- The fixed outer gear of a small planetary gearhead; it takes the reaction of the planets.
- Planets: three, 36 straight teeth, module 0.5, 20° pressure angle, 15 mm wide, centres 15 mm from the axis. Their faces lie 1 mm and 16 mm behind this gear's front face.
- Seat: steel housing bored 53 mm H6 (0 to +0.019 mm), with a shoulder at the front. The housing is 61 mm outside at its thinnest.
- A 45 mm carrier turns inside at up to 1200 rpm.
- Reaction 51 N·m, in both directions, in oil.
- Lost motion counts, so the teeth must stay round.
- 3,000 a year.

The planets' orbit fixes the tooth count: 2 × 15/0.5 + 36 = 96. Each mesh carries 51/(3 × 0.024) = 710 N, about 610 N/mm² on these hollow flanks. Tempered 42CrMo4 with a nitrided skin bears that and needs no quench, which would pull a thin ring out of round.

Open ends let a broach cut all teeth in one pass. The outside is then ground true to them. At 17 mm wide, the ring overlaps the planets by 1 mm at each side.

It is 53.06 mm outside, for a 0.06 mm shrink fit. With 1.9 mm of wall behind the roots this gives roughly 11 N/mm² and, at a friction of 0.1, 75 N·m of grip. The widest seat leaves 0.041 mm and 75 × 0.041/0.06 = 51 N·m, which only equals the reaction, and the ring's own tolerance takes more. So the ring is shrunk in with retaining compound: at only 5 N/mm² over some 2,500 mm² of seat, that holds 330 N·m by itself. Shrinking closes the tooth gaps, so they are cut 0.014 mm wider. The tips stand on 47.3 mm and clear the carrier by 1.15 mm. A tapered front edge starts the ring in its seat.

The model, in build123d:

```python
"""Ring gear."""

import math
from build123d import *

EDGE, LEAD_IN = 0.3, 0.5
RING_SHRINK = 0.06
MODULE, PRESSURE_ANGLE = 0.5, 20
RING_TEETH = 96
RING_CLOSING = 0.014  # the ring's gaps are broached wider by what they close when it is shrunk in
RING_GEAR_D, RING_GEAR_W, RING_TIP_D, RING_ROOT_D = 53, 17, MODULE * (RING_TEETH - 1.4), MODULE * (RING_TEETH + 2.5)
RING_GEAR_OUTSIDE = [(RING_GEAR_D - 0.6, 0), (RING_GEAR_D + RING_SHRINK, 0.8), (RING_GEAR_D + RING_SHRINK, RING_GEAR_W - EDGE), (RING_GEAR_D - 2 * EDGE, RING_GEAR_W)]
RING_GEAR_BORE = [(RING_TIP_D, 0), (RING_TIP_D, RING_GEAR_W - LEAD_IN), (RING_TIP_D + 1, RING_GEAR_W)]


def polar(r, angle):
    return r * math.cos(math.radians(angle)), r * math.sin(math.radians(angle))


def outline(points, plane=Plane.XY):
    """A sketch through (x, y) or (x, y, corner radius)."""
    with BuildSketch(plane) as sketch:
        with BuildLine():
            Polyline(*[p[:2] for p in points], close=True)
        make_face()
        for x, y, radius in [p for p in points if len(p) == 3]:
            fillet(sketch.vertices().sort_by_distance((x, y, 0))[0], radius)
    return sketch.sketch


def section(outside, bore=None):
    """The half section between two contours, or between one and the axis."""
    bore = bore or [(0, z) for d, z, *_ in (outside[0], outside[-1]) if d]
    return outline([(d / 2, *rest) for d, *rest in outside + bore[::-1]], Plane.XZ)


def tooth_flanks(teeth, root_d, tip_d, thinning=0.0, phase=0.0):
    """Foot, middle and head of each involute flank, anticlockwise; the first tooth stands at phase."""
    base_r = MODULE * teeth / 2 * math.cos(math.radians(PRESSURE_ANGLE))
    involute = lambda a: math.tan(a) - a
    half = lambda r: math.degrees((math.pi / 2 - thinning / MODULE) / teeth + involute(math.radians(PRESSURE_ANGLE)) - involute(math.acos(min(base_r / r, 1))))
    radii = (root_d / 2, MODULE * teeth / 2, tip_d / 2)
    return [[polar(r, phase + 360 * k / teeth + side * half(r)) for r in radii[::-side]] for k in range(teeth) for side in (-1, 1)]


def toothed(flanks, root_d=None):
    """With root_d, each gap is rounded down to it, as a hob leaves it."""
    with BuildSketch() as wheel:
        with BuildLine():
            for k, (flank, following) in enumerate(zip(flanks, flanks[1:] + flanks[:1])):
                ThreePointArc(*flank)
                if root_d and k % 2:
                    ThreePointArc(flank[-1], (Vector(flank[-1]) + Vector(following[0])).normalized() * root_d / 2, following[0])
                else:
                    Line(flank[-1], following[0])
        make_face()
    return wheel.sketch


RING_FLANKS = tooth_flanks(RING_TEETH, RING_TIP_D - 0.2, RING_ROOT_D, -RING_CLOSING, 180 / RING_TEETH)

with BuildPart() as ring:
    revolve(section(RING_GEAR_OUTSIDE, RING_GEAR_BORE), Axis.Z)
    extrude(toothed(RING_FLANKS), RING_GEAR_W, dir=(0, 0, 1), mode=Mode.SUBTRACT)

result = ring.part
```
